- Job: upper half of a drone's round body; keeps out rain and carries the lid and two antenna masts, but no arm loads.
- Datum: body centre, in the plane of the six arms (every 60° from 0°).
- Below: meets the lower shell at z = 0, radius 250. Twelve M3 screws at radius 248, z = 6, 12° either side of each mid-point between arms.
- Arms: sockets of 56 mm diameter leave at radius 278 through foam rings of 61.6 mm.
- Lid: gasket on a flat at z = 46, radius 184 to 189. Hinge and latch take M3 screws at x = ±203, y = ±19.
- A battery tray of 165 mm radius must lift out.
- Two M12 buttons at 85° and 95°; masts at radius 249, 60° and 240°, leads at 236.
- Inside: frame to radius 218 between arms, z = 30.
- Lid seal pushes with 40 N. Rain, -20 to 40 °C.
- 60 a year.

At 60 a year, a sheet formed over one tool beats both hand layup and an injection mould of this size. ABS takes the cold and the paint. The wall is 1.7 mm, enough for a skin that carries only a lid, two light masts and two buttons.

The shoulder is an arc of 70 mm radius from 250 mm at the seam to 215 mm at the deck. It leans in 13° at the seam, so the round body leaves its tool freely. Six half-round stubs blend out of it and end at 63 mm diameter, which squeezes the foam rings about 1 mm.

The hatch is 340 mm wide, 5 mm clear of the tray all round. A sloping lip lifts its edge 6 mm above the deck, so water that passes the gasket still has to climb. The lip's foot has a 4 mm radius for the sheet and leaves the gasket's seat flat.

Hatch, stub ends and holes are routed and drilled after forming. The button holes sit square to the shoulder, halfway up.

CAD program (CadQuery, mm):

```python
"""Upper shell."""

import math
import cadquery as cq

ARMS = 6
M3_CLEAR = 3.4
BOND = 0.16
WALL, FORM_R = 1.7, 4
BODY_R = 250
BELLY, BELLY_R, BILGE_R = 80, 170, 85
DECK, DECK_R, SHOULDER_R = 46, 215, 70
LIP, LIP_R, HATCH_D = 6, 181, 340  # rain lip round the hatch
STUB_END, STUB_D = 278, 63
STUB_ROWS = [(205, 86, 41, 20), (225, 72, 40, 45), (243, 51, 37, 47), (260, 37, 33, 30),  # radius, half width, half height, flare in degrees
             (STUB_END, STUB_D / 2, STUB_D / 2, 0), (292, STUB_D / 2, STUB_D / 2, 0)]
DECK_HOLES = [(s * 203, y) for s in (1, -1) for y in (19, -19)]
BUTTON_ANGLES, M12_CLEAR = (85, 95), 12.2  # power and stop buttons on the rear shoulder
MAST_ARMS = (1, 4)
MAST_LEAD_R, MAST_LEAD_D = 236, 10
SEAM_SCREWS = (12, -12)  # degrees from the middle between two arms


def shoulder():
    return cq.Workplane("XZ").moveTo(BODY_R, 0).radiusArc((DECK_R, DECK), -SHOULDER_R).val()


def on_shoulder(height, angles):
    at, along = shoulder().positionAt(height), shoulder().tangentAt(height)
    seat = cq.Plane(origin=at, xDir=along, normal=cq.Vector(along.z, 0, -along.x))
    return [cq.Location((0, 0, 0), (0, 0, 1), a) * seat.location for a in angles]


def button_places():
    return on_shoulder(0.5, BUTTON_ANGLES)


def seam_places(strips=ARMS):
    return on_shoulder(0.11, [30 + 60 * k + a for k in range(strips) for a in SEAM_SCREWS])


def hull(inset, end):
    """The body with its six stubs, inset under the outer skin; the stubs stop at radius end."""
    rows = [
        cq.Workplane("YZ", origin=(x, 0, 0))
        .ellipse(half_w - inset / math.cos(math.radians(flare)), half_h - inset)
        .val()
        for x, half_w, half_h, flare in STUB_ROWS
    ]
    stub = cq.Workplane(obj=cq.Solid.makeLoft(rows)).cut(
        cq.Workplane("YZ", origin=(end, 0, 0)).rect(2 * STUB_D, 2 * STUB_D).extrude(STUB_D)
    )

    outline = (
        cq.Workplane("YZ")
        .moveTo(0, -BELLY)
        .lineTo(BELLY_R, -BELLY)
        .radiusArc((BODY_R, 0), -BILGE_R)
        .radiusArc((DECK_R, DECK), -SHOULDER_R)
        .lineTo(LIP_R, DECK)
        .lineTo(LIP_R - LIP, DECK + LIP)
        .lineTo(0, DECK + LIP)
        .close()
        .val()
    )
    corners = [v for v in outline.Vertices() if v.Z > DECK / 2 and v.Y > HATCH_D / 2]
    outline = outline.fillet2D(FORM_R, corners)
    if inset:
        # the thin post this leaves on the axis goes with the hatch opening
        outline = outline.offset2D(-inset, "intersection")[0]
    body = cq.Workplane("YZ").add(outline).toPending().revolve(360, (0, 0, 0), (0, 1, 0))
    for k in range(ARMS):
        body = body.union(stub.rotate((0, 0, 0), (0, 0, 1), 360 / ARMS * k))
    return body


def skin():
    return hull(0, STUB_END).cut(hull(WALL, STUB_END + 6))


part = skin().intersect(
    cq.Workplane(origin=(0, 0, BOND / 2)).rect(4 * BODY_R, 4 * BODY_R).extrude(2 * DECK)
)

mast_leads = [
    (MAST_LEAD_R * math.cos(math.radians(60 * k)), MAST_LEAD_R * math.sin(math.radians(60 * k)))
    for k in MAST_ARMS
]
part = part.cut(cq.Workplane().circle(HATCH_D / 2).extrude(2 * DECK))
part = part.cut(cq.Workplane().pushPoints(DECK_HOLES).circle(M3_CLEAR / 2).extrude(2 * DECK))
part = part.cut(cq.Workplane().pushPoints(mast_leads).circle(MAST_LEAD_D / 2).extrude(2 * DECK))

for place in button_places():
    part = part.cut(
        cq.Workplane(cq.Plane(place)).circle(M12_CLEAR / 2).extrude(3 * WALL, both=True)
    )
for place in seam_places():
    part = part.cut(
        cq.Workplane(cq.Plane(place)).circle(M3_CLEAR / 2).extrude(2 * WALL, both=True)
    )

result = part
```
